Design the large pulley of a first belt stage, 3.05 to 1 from a 20-tooth AT5 motor pulley with a flange on each side, in a robot's wrist. The belt is 10 mm wide, and the drive reverses constantly and may have no play. The pulley sits on a 12 mm steel journal, directly under a steel pinion that takes its torque, up to 4.7 N m. Four M3 screws come down through the pinion on an 18.5 mm circle. From the pinion's underside, measured down: the belt's middle is at 7, a shim carries the pulley at 7, and a fixed bearing housing 44 mm across begins at 8. The pinion's own belt starts 1 mm above its underside, runs 30.4 mm across at its back, and must not slip off downward. 3,000 a year.

The belt's middle lies at the height of the shim, so half of the rim has to hang down around the bearing housing. That gives a cup: 61 teeth on a 12 mm wide rim, 80 mm inside, under a 6 mm web. The bearing reaches up into the pulley, close to the belt's pull.

I turn it in 6061 from a hobbed billet. The grooves are as wide as the belt's own tooth, so reversing brings no play. The bore only centres the pulley on the journal. Torque goes through the face under the pinion, clamped by four M3 screws in threads 7 mm long.

That face stands 1 mm proud and is 34 mm across. It is wider than the pinion's belt, so it also serves as the belt's lower guide flange.

The part in CadQuery (millimetres):

```python
"""Counter pulley. Heights are measured up from the robot's table; the pinion's underside lies at z = 267."""

import math
import cadquery as cq


def polar(r, angle):
    return r * math.cos(math.radians(angle)), r * math.sin(math.radians(angle))


def bolt_circle(d, count, first=0.0):
    return [polar(d / 2, first + 360 * k / count) for k in range(count)]


def pitch_r(teeth):
    return teeth * BELT_PITCH / (2 * math.pi)


def small_phase(small, teeth):
    """How far the small pulley is turned to meet a belt with an odd number of teeth."""
    return teeth % 2 * 180 / small


LEAD_IN = 0.5
BELT_PITCH = 5
BELT_LAND = 0.61
BELT_TOOTH_H = 1.2
BELT_TOOTH_TIP = 2.5
BELT_FLANK = 25
BELT_TOOTH_ROOT = BELT_TOOTH_TIP + 2 * BELT_TOOTH_H * math.tan(math.radians(BELT_FLANK))
GROOVE_W = BELT_TOOTH_ROOT + 2 * BELT_LAND * math.tan(math.radians(BELT_FLANK))  # on the pitch line: the belt's own tooth, which leaves no backlash
FIRST_BELT_LARGE, FIRST_BELT_WIDTH, FIRST_BELT_Z = 61, 10, 260
SECOND_BELT_SMALL, SECOND_BELT_TEETH, SECOND_BELT_WIDTH, SECOND_BELT_Z = 18, 75, 25, 280.5
BELT_ROOM = 1  # beside a belt, on each side
UPPER_BEARING_WIDTH, UPPER_BEARING_Z = 12, 247
BEARING_BORE = 12
PINION_Z = SECOND_BELT_Z - SECOND_BELT_WIDTH / 2 - BELT_ROOM
COUNTER_HUB_Z = UPPER_BEARING_Z + UPPER_BEARING_WIDTH
COUNTER_RIM_Z = (FIRST_BELT_Z - FIRST_BELT_WIDTH / 2 - BELT_ROOM, FIRST_BELT_Z + FIRST_BELT_WIDTH / 2 + BELT_ROOM)
SHIM_T = 1
COUNTER_CUP_D, COUNTER_CUP_Z = 80, COUNTER_HUB_Z + SHIM_T
PINION_PCD = 18.5
PINION_SCREW_D = 3
PINION_SCREWS = bolt_circle(PINION_PCD, 4, small_phase(SECOND_BELT_SMALL, SECOND_BELT_TEETH))  # through the pinion into this pulley: they grip 18 N m against a peak of 4.7
GUIDE_D = 34


def toothed(teeth, z0, z1):
    """An AT5 pulley's rim with grooves for no backlash, the first on +x."""
    r, flank = pitch_r(teeth), math.radians(BELT_FLANK)
    tip, root = r - BELT_LAND, r - BELT_LAND - BELT_TOOTH_H
    involute = lambda angle: math.tan(angle) - angle

    def half(at):
        """Half the groove's angle at a radius, as a belt tooth's flank or corner sweeps it out."""
        by_flank = GROOVE_W / (2 * r) - involute(flank) + involute(math.acos(min(r * math.cos(flank) / at, 1)))
        by_corner = BELT_TOOTH_TIP / (2 * r) + math.acos(root / at) - math.sqrt(at ** 2 - root ** 2) / r
        return math.degrees(by_flank if at > math.hypot(root, (r - root) / math.tan(flank)) else by_corner)

    left, right = ([polar(at, side * half(at)) for at in (root, root + BELT_TOOTH_H / 3, tip + 0.1)] for side in (1, -1))
    gap = (
        cq.Workplane("XY", origin=(0, 0, z0))
        .moveTo(*left[0])
        .threePointArc(left[1], left[2])
        .lineTo(r, 0)
        .lineTo(*right[2])
        .threePointArc(right[1], right[0])
        .threePointArc((root, 0), left[0])
        .close()
        .extrude(z1 - z0)
        .val()
    )
    gaps = [gap.rotate(cq.Vector(0, 0, 0), cq.Vector(0, 0, 1), 360 * k / teeth) for k in range(teeth)]
    rim = cq.Workplane("XY", origin=(0, 0, z0)).circle(tip).extrude(z1 - z0)
    return rim.cut(cq.Compound.makeCompound(gaps))


pulley = (
    toothed(FIRST_BELT_LARGE, *COUNTER_RIM_Z)
    .faces("<Z").workplane()
    .hole(COUNTER_CUP_D, COUNTER_CUP_Z - COUNTER_RIM_Z[0])
    .faces(">Z").workplane()
    .circle(GUIDE_D / 2).extrude(PINION_Z - COUNTER_RIM_Z[1])
)

# A machined bore with a lead-in chamfer at its mouth.
pulley = (
    pulley.faces(">Z").workplane()
    .hole(BEARING_BORE)
    .faces(">Z").edges(cq.selectors.RadiusNthSelector(0))
    .chamfer(LEAD_IN)
)

pulley = pulley.faces(">Z").workplane(origin=(0, 0, PINION_Z)).pushPoints(PINION_SCREWS).hole(PINION_SCREW_D)

result = pulley
```
